- Houses a toy robot's geared motor and holds it between two frame rails.
- Datum: output axis at the case's inner end; x outward along it, y up.
- Room: x = 0 to 50, y = -18.75 to 43.75 mm. Each rail has keyed seats at x = 18.75 and 31.25 mm (6.6 mm over eight points, 5.1 mm bore, barbs 4.4 mm apart, 2.85 mm in).
- Motor: 20.1 × 15.1 × 25 mm, axis at y = 27, front at x = 31 mm, rear boss 6.1 mm.
- Gear plate rests at x = 31 mm. With the lid it takes four 2.2 mm tapping screws at y = -13.1 and 35.6, z = ±9.5 mm.
- Gears need 11 mm radius round y = 0 and y = 13.5 mm.
- Front and back: a snap-in jack, 12 × 13 mm, centred at x = 22.3, y = -3.9 mm, for walls up to 2.2 mm.
- Load: 0.064 N m from the drive, 7 N at the lid.
- 40,000 a year.

Motor, gears and lid all go in along the output axis, so I make a deep ABS box open at the outer end. A case split lengthwise would put a seam through the gear bearings. One slide forms the whole inside. The walls are 1.8 mm at the mouth and grow to 2.3 mm at the closed end by draft; at the jacks they are 2.1 mm, which their barbs can grip.

Two solid pegs below and two above hold the case to the rails. They lie on the mould's parting plane. The body ends at y = 42 mm, so the upper pegs stand on short cones that reach the rail.

Inside, four bosses, webbed to the walls, rise to x = 31 mm; draft thins them from 5.1 mm at the end wall to 4.5 mm at the top. They carry the gear plate and have 1.7 mm pilots, 7.5 mm deep, for the screws. A round seat on the end wall holds the motor's rear boss and keeps the motor on its axis.

The part in FreeCAD (millimetres):

```python
"""Motor case."""

import math
import FreeCAD as App
import Part
from FreeCAD import Vector

U = 12.5  # grid pitch
PLAY = 0.05  # between neighbours on the grid
DRAFT = 0.6
STAR_TIP = 3.3
STAR_ROOT = 2.8
LAND_CUT = 0.4
KEY_PLAY, KEY_LONG = 0.05, 2.0
PEG_LONG, NECK_D, HEAD_D, HEAD_AT, NOSE_LONG, NOSE_D = 6.1, 4.0, 5.0, 2.95, 0.6, 4.2
RAMP = 50  # degrees from the axis, of the head's back and of the barbs in a rail's seat: a straight pull of 6 to 10 N frees a peg


def polar(radius, angle):
    return radius * math.cos(math.radians(angle)), radius * math.sin(math.radians(angle))


def star_points(play=0.0):
    return [polar((STAR_ROOT - LAND_CUT if k % 2 else STAR_TIP) - play, k * 22.5) for k in range(16)]


def star(x, length, play=0.0):
    """Eight points on a circle. The round lands between them bear a pivot."""
    points = [Vector(x, y, z) for y, z in star_points(play)]
    tips = Part.Face(Part.makePolygon(points + points[:1])).extrude(Vector(length, 0, 0))
    lands = Part.makeCylinder(STAR_ROOT - play, length, Vector(x, 0, 0), Vector(1, 0, 0))
    return tips.fuse(lands).removeSplitter()


def behind_head(radius):
    return HEAD_AT + (radius - NECK_D / 2) / math.tan(math.radians(RAMP))


def peg():
    """Along +x from a grid face: key, neck, head."""
    head = [(KEY_LONG + 0.6, NECK_D / 2), (HEAD_AT, NECK_D / 2), (behind_head(HEAD_D / 2), HEAD_D / 2), (PEG_LONG - NOSE_LONG, HEAD_D / 2), (PEG_LONG, NOSE_D / 2), (PEG_LONG, 0)]
    root = [(KEY_LONG, 0), (KEY_LONG, HEAD_D / 2)]
    points = [Vector(x, y, 0) for x, y in (root + head)[::-1]]
    turned = Part.Face(Part.makePolygon(points + points[:1])).revolve(Vector(0, 0, 0), Vector(1, 0, 0), 360)
    return turned.fuse(star(-0.5, KEY_LONG + 0.5, KEY_PLAY)).removeSplitter()


def on_face(angle, out, about=(0, 0)):
    """A place that looks along angle, so far out from about."""
    turn = App.Placement(Vector(about[0], about[1], 0), App.Rotation(Vector(0, 0, 1), angle))
    return turn * App.Placement(Vector(out, 0, 0), App.Rotation())


JACK_WIDE = 12
JACK_HIGH = 13
JACK_OFF = 1.1
CASE_LONG, CASE_LOW, CASE_HIGH, CASE_HALF, CASE_WALL = 4 * U, -1.5 * U, 42, 16.25, 1.8
CASE_PEGS = [on_face(a, out, (x * U, 0)) for x in (1.5, 2.5) for a, out in ((-90, -CASE_LOW), (90, 3.5 * U))]
CASE_JACK = 22.3, -5
CASE_SCREWS = [(y, z) for y in (-13.1, 35.6) for z in (-9.5, 9.5)]
PLATE_AT = 31
MODULE = 0.5
PINION_TEETH = 13
WHEEL_TEETH = 41
CENTRES = MODULE * (PINION_TEETH + WHEEL_TEETH) / 2
PILOT_D = 1.7
BOSS_D = 5.1
DC_BODY = 25
DC_BOSS = 6.1
DC_SEAT_R = 4.1
AXLE = Vector(1, 0, 0)


def case_outline(z):
    """The outside of the case at z."""
    less = abs(z) * math.tan(math.radians(DRAFT))
    left, right = PLAY + less, CASE_LONG - PLAY - less
    low, high = CASE_LOW + PLAY / 2 + less, CASE_HIGH - less
    return Part.makePolygon([Vector(left, low, z), Vector(right, low, z), Vector(right, high, z), Vector(left, high, z), Vector(left, low, z)])


def case_room(x):
    """The inside of the case at x, as a wire."""
    less = CASE_WALL + (CASE_LONG - x) * math.tan(math.radians(DRAFT))
    radius = 1.2
    low, high = CASE_LOW + less + radius, CASE_HIGH - less - radius
    half = CASE_HALF - less - radius
    corners = []
    for y, z, angle in ((high, half, 0), (low, half, 90), (low, -half, 180), (high, -half, 270)):
        offsets = [polar(radius, angle + turn) for turn in (0, 45, 90)]
        corners.append([Vector(x, y + dy, z + dz) for dy, dz in offsets])
    edges = []
    for k, corner in enumerate(corners):
        edges.append(Part.Arc(*corner).toShape())
        edges.append(Part.LineSegment(corner[2], corners[(k + 1) % 4][0]).toShape())
    return Part.Wire(edges)


def case_hollow(past=1.0):
    return Part.makeLoft([case_room(x) for x in (CASE_WALL, CASE_LONG + past)], True, True)


def boss_outline(x, y, z, less=0.0):
    """A boss, webbed to the wall."""
    side = 1 if y > 0 else -1
    wall = (CASE_HIGH - 1 if y > 0 else CASE_LOW + 1) - side * less
    r = BOSS_D / 2 - less
    a, b = Vector(x, y, z + r), Vector(x, y, z - r)
    c, d = Vector(x, wall, z - r), Vector(x, wall, z + r)
    return Part.Wire([
        Part.Arc(a, Vector(x, y - side * r, z), b).toShape(),
        Part.LineSegment(b, c).toShape(),
        Part.LineSegment(c, d).toShape(),
        Part.LineSegment(d, a).toShape(),
    ])


case = Part.makeLoft([case_outline(z) for z in (-CASE_HALF, 0, CASE_HALF)], True, True)
rims = [e for e in case.Edges if abs(abs(e.CenterOfMass.z) - CASE_HALF) < 0.001]
case = case.makeChamfer(0.4, rims)
case = case.cut(case_hollow())

boss_long = PLATE_AT - 1
boss_less = boss_long * math.tan(math.radians(DRAFT))
for y, z in CASE_SCREWS:
    boss = Part.makeLoft([boss_outline(1, y, z), boss_outline(PLATE_AT, y, z, boss_less)], True, True)
    case = case.fuse(boss).removeSplitter()
    case = case.cut(Part.makeCylinder(PILOT_D / 2, 7.5, Vector(PLATE_AT - 7.5, y, z), AXLE))

# seat for the motor's rear bearing
case = case.fuse(Part.makeCone(DC_SEAT_R + 0.05, DC_SEAT_R - 0.05, PLATE_AT - DC_BODY - 1.25, Vector(1, 2 * CENTRES, 0), AXLE)).removeSplitter()
case = case.cut(Part.makeCylinder(DC_BOSS / 2 + 0.05, 5, Vector(CASE_WALL + 1.2, 2 * CENTRES, 0), AXLE))

jack_wide, jack_high = JACK_WIDE + 0.2, JACK_HIGH + 0.2
jack_corner = Vector(CASE_JACK[0] - jack_wide / 2, CASE_JACK[1] + JACK_OFF - jack_high / 2, -1.5 * CASE_HALF)
case = case.cut(Part.makeBox(jack_wide, jack_high, 3 * CASE_HALF, jack_corner))

case_peg = peg()
foot = Part.makeCone(3.4, 3.6, 3.5 * U - CASE_HIGH + 0.2, Vector(-PLAY / 2, 0, 0), Vector(-1, 0, 0))
for p in CASE_PEGS:
    if p.Base.y > 0:
        case = case.fuse(foot.transformed(p.toMatrix()))
    case = case.fuse(case_peg.transformed(p.toMatrix()))

result = case.removeSplitter()
Part.show(result)
```
